- Purpose: hold a rubber end buffer and a distance sensor on top of a travelling platform's side beam.
- Datum: the beam's flat top, 76 mm wide, aluminium 6061-T6; the buffer's axis is the middle.
- Buffer: 50 mm diameter, M10 stud 28 mm long, axis 72 mm above the beam, pointing outward along the travel.
- Sensor: M18 x 1 threaded barrel, parallel to the buffer, 75 mm to one side at the same height.
- Behind the piece stand two 8 mm ribs, 32 mm either side of the middle, 60 mm deep and 100 mm high.
- Load: about 5 kN along the buffer's axis if the platform meets its end stop at full speed.
- Room: 140 mm above the beam.
- Outdoors. 24 needed a year.

A 5 kN blow 72 mm above the beam bends whatever stands there. I use a flat upright plate, laser-cut from 12 mm 6061-T6 and welded to the beam and the ribs. On its own, 220 mm wide, it would see 5,000 x 72 / 5,280 = 68 MPa at the foot, just over the 66 I allow beside a weld. With both ribs this falls to about 17 MPa.

The stud passes an 11 mm hole between the ribs, where its nut has room, and 28 mm of stud leaves enough thread behind 12 mm of plate. The sensor screws straight into an M18 thread through the plate, so its distance can be set and locked with one nut. The plate is 115 mm high, which leaves 43 mm over both axes. Its top corners are rounded to 20 mm for passing hands.

The part in CadQuery (millimetres):

```python
"""Buffer plate, drawn lying down: X runs along the beam from the buffer's axis, Y up from the beam's top, and the ribs stand on the face at z = 12."""

import cadquery as cq

CLEAR = {3: 3.2, 5: 5.5, 6: 6.6, 8: 9, 10: 11, 12: 13.5, 16: 17.5, 20: 20.5, 24: 24.5}
BEAM_H = 203
BUFFER_STUD = (10, 28)
BUFFER_Z = 275
BUFFER_PLATE = (220, 115, 12)
RANGER_Y = 75

w, h, thickness = BUFFER_PLATE

result = (
    cq.Workplane("XY")
    .box(w, h, thickness, centered=(True, False, False))
    .edges("|Z and >Y")
    .fillet(20)
    .faces(">Z")
    .workplane(origin=(0, 0, 0))
    .pushPoints([(0, BUFFER_Z - BEAM_H)])
    .hole(CLEAR[BUFFER_STUD[0]])
    .pushPoints([(RANGER_Y, BUFFER_Z - BEAM_H)])
    .hole(18)
)
```
